- Four of these hold the top plate of a racing quadcopter above its frame; 6,000 a year.
- Datum: the frame's upper face. Board screws between the posts end 22 mm above it and must not touch the top plate.
- Below: an M3 screw reaches 6 mm into the post through a 3.2 mm hole. Above: another M3 screw reaches up to 6 mm in.
- Soft plastic mounts for camera and antenna are pushed over the posts and must stay put by grip alone. Their bores are 5.54 mm at the tightest; the camera's grip 5.8 mm at each end, the antenna's the top 8.8 mm.
- Load: a knock on a motor pulls the lower screw with 730 N.
- Outdoors, with constant vibration.

I make the post 23.5 mm long, which leaves 1.5 mm over the board screws. The outside has two jobs: let a soft sleeve slide on, then hold it.

The middle is 5.6 mm across, just over the sleeve's 5.54 mm bore. A 5 mm band at each end carries a diamond knurl, 6 mm over its points, which bites into the plastic. With a band at both ends the post has no wrong way up.

It is bored 2.5 mm right through and tapped M3 for 8 mm from each end, 2 mm more than the screws need. The knock's 730 N presses the lower end on a ring from 3.2 to 5.4 mm, about 15 mm², so 49 MPa. That is easy for 7075-T6. Turning from bar gives the round shape and the knurl; the second end is tapped after parting off.

CAD program (FreeCAD, mm):

```python
"""Standoff. With a diamond knurl on both end bands, bored through and tapped at both ends."""

import math
import FreeCAD as App
import Part
from FreeCAD import Vector

POST_H = 23.5
M3 = 3
POST_D, POST_WAIST, POST_BAND, POST_THREAD = 6, 5.6, 5, 8
KNURL_TEETH, KNURL_ROWS, KNURL_PITCH = 12, 5, 0.8


def turn_profile(points):
    """Revolves (radius, z) points about Z."""
    corners = [Vector(r, 0, z) for r, z in points]
    face = Part.Face(Part.makePolygon(corners + corners[:1]))
    return face.revolve(Vector(0, 0, 0), Vector(0, 0, 1), 360)


waist, edge, foot = POST_WAIST / 2, 0.1, POST_WAIST / 2 - 0.1
end = [(M3 / 2, 0), (waist - edge, 0), (waist, edge)]
rows = [((POST_BAND + (2 * k + 1 - KNURL_ROWS) * KNURL_PITCH) / 2, k * 180 / KNURL_TEETH) for k in range(KNURL_ROWS)]

sections = []
for r, share in ((foot, 0.98), (POST_D / 2, 0.25)):
    w, h = share * math.pi * foot / KNURL_TEETH, share * KNURL_PITCH
    sections.append(Part.makePolygon([Vector(r, w, 0), Vector(r, 0, h), Vector(r, -w, 0), Vector(r, 0, -h), Vector(r, w, 0)]))
diamond = Part.makeLoft(sections, True)

post = turn_profile(end + [(r, POST_H - z) for r, z in end[::-1]]
                    + [(M3 / 2, POST_H - POST_THREAD), (1.25, POST_H - POST_THREAD), (1.25, POST_THREAD), (M3 / 2, POST_THREAD)])
knurl = []
for z, turn in rows:
    for at in (z, POST_H - z):
        for i in range(KNURL_TEETH):
            angle = turn + i * 360 / KNURL_TEETH
            knurl.append(diamond.rotated(Vector(0, 0, 0), Vector(0, 0, 1), angle).translated(Vector(0, 0, at)))

result = post.fuse(knurl)
Part.show(result)
```
